An underwater robot is trimmed with weights under its belly, and swaps some of them for instruments. Two stacks of three equal weights hang from a flat plate, each stack on two M5 bolts 50 mm apart fore and aft. The bolts can be moved 12 mm forward or back. Each stack goes in from below through an opening in the skin, 44 mm wide and 110 mm long with 8 mm corners, centred on the bolts' middle position. Outboard of each stack an aluminium angle runs fore and aft under the plate; its web reaches 22 mm down, and its near face is 21 mm from the bolts' middle line. From the plate down to the skin's outer face there are 38 mm, which must also hold the 5 mm bolt heads. All six together should weigh at least 1.2 kg, in steps of no more than 0.25 kg. They lie in fresh and sea water, and 180 are needed a year.

The opening sets the outline. At 80 mm long, the weight keeps 3 mm at either end when it is moved 12 mm, and at 38 mm wide it keeps 3 mm to the skin at each side, and 2 mm to the angle. Three layers of 9.53 mm plate make 28.6 mm, or 33.6 mm with the bolt heads, inside the 38 mm.

Steel of type 316 stands sea water bare and is dense enough: 28.3 cm³ at 8 g/cm³ is 0.23 kg, so six weigh 1.36 kg. Lead would be smaller, but it is soft under bolt heads and unpleasant to handle at every change of trim.

The outline is cut by laser, with 5 mm corners. The two 5.5 mm holes are too fine for our laser in this thickness, so they are drilled. The plate is the same either way up and either way round.

The model, in CadQuery:

```python
"""Ballast plate."""

import cadquery as cq

CLEAR_5 = 5.5
BALLAST = (38, 80, 9.53)
BALLAST_HOLES = 50


ballast = (
    cq.Workplane("XY")
    .box(*BALLAST, centered=(True, True, False))
    .edges("|Z")
    .fillet(5)
    .faces(">Z")
    .workplane(origin=(0, 0, BALLAST[2]))
    .pushPoints([(0, y) for y in (BALLAST_HOLES / 2, -BALLAST_HOLES / 2)])
    .hole(CLEAR_5)
)

result = ballast
```
